The height lever of a stool turns on this pin. The pin passes through a steel fork, 13.5 mm wide over its cheeks, and through a 10 mm rod between them; all the holes are 5.2 mm. The lever swings through 15° each time someone changes the seat's height, and pulls on the pin with 140 N. The pin must not work its way out, but a repairer should be able to remove it with hand tools. It sits under the saddle in rooms that are mopped and wiped down. We use 20,000 a year.

Shear hardly matters here: 140 N over two sections of 19.6 mm² is under 4 MPa. The 5 mm shank simply fits the holes with 0.2 mm of play.

A head 8 mm across and 2 mm thick stops it on one side. On the other a standard E-clip snaps into a groove 4 mm in diameter and 0.75 mm wide. The groove starts 14 mm from the head, so the 13.5 mm fork has 0.5 mm of end play and the clip never binds on it. The clip comes off with a screwdriver. The shank goes on 2 mm past the groove, to back up the clip, and ends in a small chamfer for threading it through three holes.

At this number it is cold headed from C10C wire in two blows, and the groove is rolled, which wastes no metal. Zinc plating keeps off rust from damp cleaning.

The model, in CadQuery:

```python
"""Pivot pin."""

import cadquery as cq

PIVOT_D = 5
CLEVIS_T = 1.5
CLEVIS_GAP = 10.5


def groove(r, root, span):
    """The corners of a groove, rising along Z."""
    return [(r, span[0]), (root, span[0]), (root, span[1]), (r, span[1])]


CLEVIS_HALF = CLEVIS_GAP / 2 + CLEVIS_T
PIVOT_GROOVE_D, PIVOT_GROOVE = 4, (-2 * CLEVIS_HALF - 1.25, -2 * CLEVIS_HALF - 0.5)


def pivot_outline():
    r, end = PIVOT_D / 2, PIVOT_GROOVE[0] - 2
    return [
        (0, end),
        (r - 0.4, end),
        (r, end + 0.4),
        *groove(r, PIVOT_GROOVE_D / 2, PIVOT_GROOVE),
        (r, 0),
        (4, 0),
        (4, 1.5),
        (3.5, 2),
        (0, 2),
    ]


outline = pivot_outline()

result = (
    cq.Workplane("XZ")
    .polyline(outline)
    .close()
    .revolve(360, (0, 0, 0), (0, 1, 0))
)
```
